Liquid refrigerant flows through this line from the condenser of a laboratory freeze dryer to its receiver. Both have brazing sockets for 6.35 mm tube, 10 mm deep and opening upward; taking the mouth of the condenser's socket as datum, the receiver's lies 197 mm forward and 123 mm higher, in the same fore-and-aft plane, with a foam brim 220 mm above the datum and the cabinet's side 42 mm to the left. Condenser and receiver are bolted to one deck and do not move against each other, the pressure can rise to 23 bar before a cut-out trips, and 200 lines a year are needed.

Since both sockets look up, the line is a hoop with two parallel legs, and it drops into both in one movement before brazing. It is soft copper, which bends easily and brazes to the sockets, in 6.35 × 0.8 mm tube. At 23 bar the wall carries 2.3 × 6.35 / (2 × 0.8) = 9 MPa, against about 65 for soft copper.

The top of the hoop runs 154 mm above the datum. That is 31 mm over the receiver's socket, so 16 mm of straight tube stays visible between socket and bend, where the torch and filler can reach all round. It also passes more than 60 mm below the foam brim, away from the flame.

Both bends are right angles with a 15 mm radius, more than twice the diameter, and 167 mm of straight tube between them gives the bender's clamp ample hold. The two ends do not move against each other, so the line needs no flexible loop, and about 0.39 m of tube is enough.

CAD program (build123d, mm):

```python
"""Liquid line. Its origin is the tube's end in the condenser's socket, 10 mm below the socket's mouth; y points to the back and z up."""

from build123d import *

THICK = 2
FOOT_H = 25
DECK = FOOT_H + THICK
LIQUID = (6.35, 0.8, 15)
SOCKET = 10
LINE_X = -190
COND_OUT = (305, 88)
RECEIVER_AT = (-172, 108)
RECEIVER = (70, 170)
RECEIVER_TOP = DECK + RECEIVER[1] + 14


def hoop(a, b, z):
    """A run from socket a to socket b by way of height z."""
    return [a, (*a[:2], z), (*b[:2], z), b]


LIQUID_RUN = hoop((LINE_X, COND_OUT[0], COND_OUT[1] - SOCKET), (LINE_X, RECEIVER_AT[1], RECEIVER_TOP - SOCKET), 242)
CUT = Mode.SUBTRACT


def tube(run, d, wall, radius):
    """A bent tube, solid if it has no wall, with its origin at the first point of its run."""
    with BuildPart() as pipe:
        with BuildLine() as path:
            FilletPolyline(*[Vector(p) - Vector(run[0]) for p in run], radius=radius)
        with BuildSketch(Plane((0, 0, 0), z_dir=Vector(run[1]) - Vector(run[0]))):
            Circle(d / 2)
            if wall:
                Circle(d / 2 - wall, mode=CUT)
        sweep(path=path.wire())
    return pipe.part


result = tube(LIQUID_RUN, *LIQUID)
```
